To read the code under a sample tube, a robot lowers it into this post, and a camera below the deck looks up at it; room light must be kept off the code. The post stands in a 14.2 mm hole in a 3 mm panel, whose top is the datum, and can be held from below. Tubes are 8.2 mm in diameter and 28 to 52.5 mm tall, their code lies within a 6 mm circle, and they are read with the foot 17 mm above the panel. Four upright wires of 1.5 mm hold each tube at ±3.6 and ±3.25 mm from its axis and reach down to 10 mm below its top. The yearly number is 150.

Black acetal shades the code, doesn't scratch tubes and turns cleanly, so the post is turned from bar and only its slots are milled.

A cup of 9.2 mm leaves 0.5 mm round the tube, and its mouth has a 0.8 mm chamfer to lead the tube in. The cup's floor lies 16 mm above the panel, 1 mm below the tube's foot, so the tube never lands on it. A 7 mm bore runs on down and shows the whole 6 mm code circle.

The post is 36 mm high, which makes the cup 20 mm deep for shade. With a 28 mm tube the wires reach down to 35 mm, into the rim. Two crossed slots, 3 mm wide and 4 mm deep, let them in with 3 mm to spare below.

A 25 mm flange sits on the panel. Below it an M14 x 1 thread takes a thin nut, and a 2 mm relief lets the threading tool run out.

The model, in CadQuery:

```python
"""Reader post. Shades the tube's code for the camera below; the slots clear the fingers."""

import cadquery as cq

READER_D, READER_H, READER_FLANGE, READER_FLANGE_H, READER_THREAD, READER_SPIGOT = 15, 36, 25, 4, 14, 12
READER_SEAT_D, READER_SEAT, READER_SIGHT, READER_SLOT_W, READER_SLOT = 9.2, 20, 7, 3, 4
READER_RELIEF = 2
READER_CHAMFER = 0.8

r, flange, thread, sight, cup = READER_D / 2, READER_FLANGE / 2, READER_THREAD / 2, READER_SIGHT / 2, READER_SEAT_D / 2
neck = thread - READER_CHAMFER
half = [
    (sight, -READER_SPIGOT),
    (thread - READER_CHAMFER, -READER_SPIGOT),
    (thread, -READER_SPIGOT + READER_CHAMFER),
    (thread, -READER_RELIEF),
    (neck, -READER_RELIEF),
    (neck, 0),
    (flange, 0),
    (flange, READER_FLANGE_H - READER_CHAMFER),
    (flange - READER_CHAMFER, READER_FLANGE_H),
    (r, READER_FLANGE_H),
    (r, READER_H),
    (cup + READER_CHAMFER, READER_H),
    (cup, READER_H - READER_CHAMFER),
    (cup, READER_H - READER_SEAT),
    (sight, READER_H - READER_SEAT),
]
post = cq.Workplane("XZ").polyline(half).close().revolve(360, (0, 0, 0), (0, 1, 0))

slot = cq.Workplane("XY", origin=(0, 0, READER_H)).rect(READER_FLANGE, READER_SLOT_W).extrude(-READER_SLOT)
for angle in (45, 135):
    post = post.cut(slot.rotate((0, 0, 0), (0, 0, 1), angle))

result = post
```
